- A hollow journal that carries a belt-driven sleeve in a robot's wrist. The same piece must serve in two places.
- Datum: the wrist's centre plane; distances run outward.
- Place 1: pressed into an iron housing, bore 69.95 mm from 44 to 60. Outside it sits the tilting head's pivot bearing, 70 × 90 × 10 mm, from 69 to 79.
- Place 2: slides into an aluminium bore of 70.05 mm from 44 to 79, with a 78 mm recess from 79 to 81. Two screws with 18 mm washers, 44 mm off axis, hold it.
- Inside, in both: ball bearing 30 × 55 × 13 mm from 66 to 79, and shaft seal 35 × 55 × 8 mm from 52 to 60. A 37 mm pulley hub passes outward.
- A pulley, 65 mm across its flange, turns beyond 82.5.
- Oil inside, dry belts outside; it must come out for service.
- Pivot load up to 5.9 kN. 1,200 a year.

One outside diameter can suit both bores: ground to 70.012 mm, it is 0.06 mm tight in the iron housing and 0.04 mm loose in the aluminium one.

A 76 mm flange, 2.2 mm thick, ends the piece at 81.2 mm, 1.3 mm short of the pulley. In one place it shoulders the pivot bearing; in the other it drops into the recess, and the washers overlap it by 3 mm. At 2 mm it would lie flush there, and the washers might seat on the aluminium alone and leave the piece loose. So it stands 0.2 mm proud. Its thickness is held to ±0.05 mm, which keeps it 0.05 mm proud even if the recess is cut 0.1 mm too deep.

Inside, a single 55 mm bore takes seal and bearing. It narrows to 49 mm at the flange, which stops the bearing's outer ring and still clears the pulley's hub. The wall is 7.5 mm. With 5.9 kN acting 14 mm beyond the housing, bending is only about 4 MPa.

A groove of 66.8 mm takes a 2 mm O-ring against the oil. Three M4 threads, through the flange into the wall, let a puller draw the piece. They lie 31.5 mm off axis, behind the pulley's flange, so the pulley must come off first.

C45 is turned, and both fits are ground true to each other.

CAD program (build123d, mm):

```python
"""Trunnion."""

import math
from typing import NamedTuple
from build123d import *

RING_FIT = 0.012
LEAD = 1  # lead-in chamfer of seats and spigots
PITCH = {3: 0.5, 4: 0.7, 5: 0.8, 6: 1, 8: 1.25, 10: 1.5, 12: 1.75, 16: 1.5, 20: 2.5}  # coarse threads, but M16 is fine
SPLINE_MODULE = 0.7
SPLINE_PLAY = 0.06
BELT_PITCH = 8
BELT_LINE = 0.69
PULLEY_FACE = 13
GROOVE_DEEP, GROOVE_ROOT, GROOVE_FLARE, GROOVE_TIP = 3.6, 2.65, 9, 0.95  # ISO 13050 H8M: depth, bottom radius, flare of each flank and tip radius
TRUNNION_D = 70
TRUNNION_OUT = (44, 79)
TRUNNION_RING = (66.8, 50, 52.8)
TRUNNION_FLANGE = 2.2  # thickness, within 0.05; it stands 0.2 proud of its recess, so that the washers clamp it
BEARINGS = {"6002": (15, 32, 9), "6004": (20, 42, 12), "6805": (25, 37, 7), "6006": (30, 55, 13), "3906": (30, 47, 13), "6906": (30, 47, 9), "6909": (45, 68, 12), "6814": (70, 90, 10), "main": (230, 282, 14), "A4": (116, 146, 12), "wrist": (92, 112, 10)}
X = (1, 0, 0)
Y = (0, 1, 0)
Z = (0, 0, 1)


def polar(r, angle):
    return r * math.cos(math.radians(angle)), r * math.sin(math.radians(angle))


def circle_of(r, count, first=0):
    return [polar(r, first + 360 * k / count) for k in range(count)]


def facing(way, at=(0, 0, 0)):
    """The plane through a point that faces that way."""
    return Plane(at, x_dir=Y if abs(way[0]) > 0.99 else X if abs(way[0]) < 1e-9 else Vector(way).cross(Vector(Z if abs(way[2]) < 1e-9 else Y)), z_dir=way)


def on_z(z, points, x=0, y=0):
    return [(x + u, y + v, z) for u, v in points]


def outline(points, plane=Plane.XY):
    """A sketch through corners (u, v) or (u, v, radius)."""
    turn = sum(a[0] * b[1] - a[1] * b[0] for a, b in zip(points, [*points[1:], points[0]]))
    with BuildSketch(plane) as sketch:
        Polygon(*[p[:2] for p in (points if turn > 0 else points[::-1])], align=None)
        for p in points:
            if len(p) > 2:
                fillet(sketch.vertices().sort_by_distance((p[0], p[1], 0))[0], p[2])
    return sketch.sketch


def spin(profile, way=Z, at=(0, 0, 0), mode=Mode.ADD):
    """Revolves corners (radius, height) about an axis."""
    plane = facing(way, at)
    seam = plane.x_dir.rotate(Axis((0, 0, 0), way), 37)
    return revolve(outline(profile, Plane(at, x_dir=seam, z_dir=seam.cross(plane.z_dir))), Axis(at, way), mode=mode)


def rod(d, start, end, way=Z, at=(0, 0, 0), mode=Mode.ADD, bore=0):
    return spin([(bore / 2, start), (d / 2, start), (d / 2, end), (bore / 2, end)], way, at, mode)


def prism(points, start, end, way=Z, mode=Mode.ADD, taper=0):
    """Extrudes corners from start to end along X (corners y, z), Y (corners x, z) or Z (corners x, y)."""
    plane = {X: Plane.YZ.offset(start), Y: Plane.XZ.offset(-start), Z: Plane.XY.offset(start)}[way]
    return extrude(outline(points, plane), abs(end - start), dir=Vector(way) * math.copysign(1, end - start), taper=taper, mode=mode)


def rectangle(u0, u1, v0, v1, radius=0):
    return [(u, v, radius) if radius else (u, v) for u, v in ((u0, v0), (u1, v0), (u1, v1), (u0, v1))]


class Cut(NamedTuple):
    """One operation. at: points on the finished face; way: toward the tool; over: metal that stands above that face.
    face, bore, seat (a fit) and spigot clear the ring between inner and d; slot, keyway and notch run between two points."""
    name: str
    kind: str
    way: tuple
    at: list
    d: float
    depth: float = 0
    inner: float = 0
    over: float = 0


def cut_profile(cut):
    r, ri, top, low = cut.d / 2, cut.inner / 2, cut.over, -cut.depth
    if cut.kind == "tap":
        core, floor = (cut.d - PITCH[cut.d]) / 2, low - 3 * PITCH[cut.d]
        return [(0, top), (r, top), (r, low), (core, low), (core, floor), (0, floor - core * 0.364)]
    if cut.kind in ("drill", "ream"):
        return [(0, top), (r, top), (r, low), (0, low - r * 0.364)]
    if cut.kind == "seat":
        return [(ri, top + 0.5), (r + LEAD, top + 0.5), (r + LEAD, 0), (r, -LEAD), (r, low), (ri, low)]
    if cut.kind == "spigot":
        return [(ri - LEAD, top + 0.5), (r, top + 0.5), (r, low), (ri, low), (ri, -LEAD), (ri - LEAD, 0)]
    return [(ri, top), (r, top), (r, low), (ri, low)]


def machine(cuts):
    """Takes the listed features out of the piece that is being built."""
    for cut in cuts:
        if cut.kind in ("slot", "keyway"):
            tools = []
            for a, b in zip(cut.at[::2], cut.at[1::2]):
                a, b = Vector(a), Vector(b)
                with BuildSketch(Plane((a + b) / 2 + Vector(cut.way) * cut.over, x_dir=b - a, z_dir=cut.way)) as slot:
                    SlotCenterToCenter((b - a).length, cut.d)
                tools.append(extrude(slot.sketch, -cut.depth - cut.over, mode=Mode.PRIVATE))
        elif cut.kind == "notch":
            a, b = (Vector(at) for at in cut.at)
            vee = outline([(-cut.d, cut.d / 2), (0, -cut.d / 2), (cut.d, cut.d / 2)], Plane(a, x_dir=Vector(cut.way).cross(b - a), z_dir=b - a))
            tools = [extrude(vee, (b - a).length, dir=b - a, mode=Mode.PRIVATE)]
        else:
            tool = spin(cut_profile(cut), cut.way, mode=Mode.PRIVATE)
            tools = [Pos(*p) * tool for p in cut.at]
        add([s for t in tools for s in t.solids()], mode=Mode.SUBTRACT)


def pulley_d(teeth):
    return teeth * BELT_PITCH / math.pi - 2 * BELT_LINE


class Round(NamedTuple):
    """Outside and inside as corners (radius, z) with z rising; grooves as (diameter, from, to); a hub's keyway as (width, reach, from, to);
    a pulley's teeth, from z = 0; a spline and splined sockets as (teeth, from, to)."""
    outside: list
    inside: list = []
    cuts: list = []
    grooves: list = []
    keyway: tuple = ()
    teeth: int = 0
    spline: tuple = ()
    sockets: list = []


def stepped(start, *steps, bore=False, edge=0.5):
    """Corners of a row of (diameter, end) steps, with their outer edges chamfered. A bore of diameter 0 is solid metal."""
    sign, points = -1 if bore else 1, []
    for k, (d, end) in enumerate(steps):
        if d:
            for z, other, way in ((start, steps[k - 1][0] if k else None, 1), (end, steps[k + 1][0] if k + 1 < len(steps) else None, -1)):
                broken = other is None or sign * (d - other) > 2.5 * edge
                points += [(d / 2 - sign * edge, z), (d / 2, z + way * edge)][::way] if broken else [(d / 2, z)]
        else:
            points += [(0, start), (0, end)]
        start = end
    return points


def turned(shape):
    """Adds a turned piece to the one that is being built."""
    (_, start), (_, end) = shape.outside[0], shape.outside[-1]
    spin([*shape.outside, *(shape.inside or [(0, start), (0, end)])[::-1]])
    for d, z0, z1 in shape.grooves:
        rod(400, z0, z1, mode=Mode.SUBTRACT, bore=d)
    if shape.keyway:
        width, reach, z0, z1 = shape.keyway
        prism(rectangle(0, reach, -width / 2, width / 2), z0, z1, Z, Mode.SUBTRACT)
    if shape.teeth:
        groove = prism(belt_groove(shape.teeth), 0, PULLEY_FACE, Z, Mode.PRIVATE)
        add([groove.rotate(Axis.Z, 360 * (k + 0.5) / shape.teeth).solid() for k in range(shape.teeth)], mode=Mode.SUBTRACT)
    if shape.spline:
        teeth, z0, z1 = shape.spline
        with BuildSketch(Plane.XY.offset(z0)) as gaps:
            Circle(spline_d(teeth) / 2 + 1)
            add(spur_outline(teeth, SPLINE_MODULE, SPLINE_PLAY), mode=Mode.SUBTRACT)
        extrude(gaps.sketch, z1 - z0, mode=Mode.SUBTRACT)
    for teeth, z0, z1 in shape.sockets:
        prism(socket_outline(teeth), z0, z1, Z, Mode.SUBTRACT)
    machine(shape.cuts)


def belt_groove(teeth, beyond=1.05):
    """Corners of one groove on +x: a round bottom, flared flanks and rounded tips."""
    r, (cos, sin) = pulley_d(teeth) / 2, polar(1, GROOVE_FLARE)
    apex, mouth = r - GROOVE_DEEP + GROOVE_ROOT - GROOVE_ROOT / sin, r - 0.1
    half = (mouth - apex) * sin / cos
    side = [(mouth, half, GROOVE_TIP), (mouth, half + beyond), (r + 8, half + beyond)]
    return [*side[::-1], (apex, 0, GROOVE_ROOT), *((u, -v, *tip) for u, v, *tip in side)]


def spline_d(teeth, height=1):
    """The diameter so many modules over the pitch circle."""
    return round(SPLINE_MODULE * (teeth + 2 * height), 1)


def socket_outline(teeth):
    """The broach for a splined socket, with a tooth on +x."""
    flank = involute_gap(teeth, SPLINE_MODULE, 0, spline_d(teeth, -1.2) / 2, spline_d(teeth, 1.25) / 2, 4)
    return [polar(r, 360 * (k + 0.5) / teeth + side * math.degrees(half)) for k in range(teeth) for side in (-1, 1) for r, half in flank[::side]]


def involute_gap(teeth, module, backlash, low, high, count=5):
    """One flank of a tooth gap as (radius, half angle of the gap), from the root up."""
    pitch = teeth * module / 2
    base, inv = pitch * math.cos(math.radians(20)), lambda a: math.tan(a) - a
    start = max(base, low)
    half = lambda r: (math.pi * module / 2 + backlash) / (2 * pitch) - inv(math.radians(20)) + inv(math.acos(min(base / r, 1)))
    radii = [start + (high - start) * (k / (count - 1)) ** 1.5 for k in range(count)]
    return [(low, half(start))] * (low < base) + [(r, half(r)) for r in radii]


def spur_outline(teeth, module, backlash=0.1, first=0):
    """A spur gear with a tooth on +x, turned on by first teeth."""
    pitch = teeth * module / 2
    flank = involute_gap(teeth, module, backlash, pitch - 1.25 * module, pitch + module)
    curve = flank[-5:]
    with BuildSketch() as sketch:
        with BuildLine():
            for k in range(teeth):
                middle, step = 360 * (k + first + 0.5) / teeth, 360 / teeth
                at = lambda p, side, middle=middle: polar(p[0], middle + side * math.degrees(p[1]))
                for side in (-1, 1):
                    Spline(*[at(p, side) for p in curve])
                    if len(flank) > 5:
                        Line(at(flank[0], side), at(flank[1], side))
                Line(at(flank[0], -1), at(flank[0], 1))
                RadiusArc(at(flank[-1], 1), at(flank[-1], -1, middle + step), -flank[-1][0])
        make_face()
    return sketch.sketch


TRUNNION = Round(stepped(TRUNNION_OUT[0], (TRUNNION_D + RING_FIT, TRUNNION_OUT[1]), (76, TRUNNION_OUT[1] + TRUNNION_FLANGE)), stepped(TRUNNION_OUT[0], (BEARINGS["6006"][1] - RING_FIT, TRUNNION_OUT[1]), (49, TRUNNION_OUT[1] + TRUNNION_FLANGE), bore=True),
                 [Cut("Puller threads", "tap", Z, on_z(TRUNNION_OUT[1] + TRUNNION_FLANGE, circle_of(31.5, 3, 60)), 4, 8)], [TRUNNION_RING])
shape = TRUNNION

with BuildPart() as piece:
    turned(shape)

result = piece.part
```
